Background: a warehouse robot drives on two wheels and often turns on the spot.

- The tyre sits on an aluminium drum, 166 mm in diameter and 48 mm wide. Datum: the drum's middle plane.
- Rolling diameter: 180 mm.
- Up to 1.6 kN on each wheel, at 2 m/s on dry concrete with joints.
- Drive and brake pull up to 0.67 kN, both ways. The tyre must not creep on the drum.
- It must leave no marks and need no air.
- Quantity: 3,000 a year.

A solid tread 7 mm thick fills the space between drum and rolling diameter. I mould TPU straight onto the primed drum, so the bond holds it without flanges or clamps. Peak pull over the whole bond is 670 / (π × 166 × 48) = 0.03 MPa on average.

The tread isn't flat: it is 180 mm at the middle and 0.4 mm lower in radius at each side. The load therefore starts at the middle, and less of the width scrubs when the robot turns on the spot. The same slope, about 1 degree, is draft for a mould that parts at the crown. Corners of 3 mm radius keep the edges from chipping at floor joints. The full 48 mm of the drum is covered, for the lowest pressure.

The model, in CadQuery:

```python
"""Tyre. It turns about z; the drum reaches from z = 0 to z = 48, so its middle plane lies at z = 24."""

import cadquery as cq

WHEEL_R = 90
WHEEL_W = 48
TREAD = 7
CROWN = 0.4

tyre = (
    cq.Workplane("XZ")
    .polyline(
        [
            (WHEEL_R - TREAD, 0),
            (WHEEL_R - CROWN, 0),
            (WHEEL_R, WHEEL_W / 2),
            (WHEEL_R - CROWN, WHEEL_W),
            (WHEEL_R - TREAD, WHEEL_W),
        ]
    )
    .close()
    .revolve(360, (0, 0, 0), (0, 1, 0))
    .edges(cq.selectors.RadiusNthSelector(1))
    .fillet(3)
)

result = tyre
```
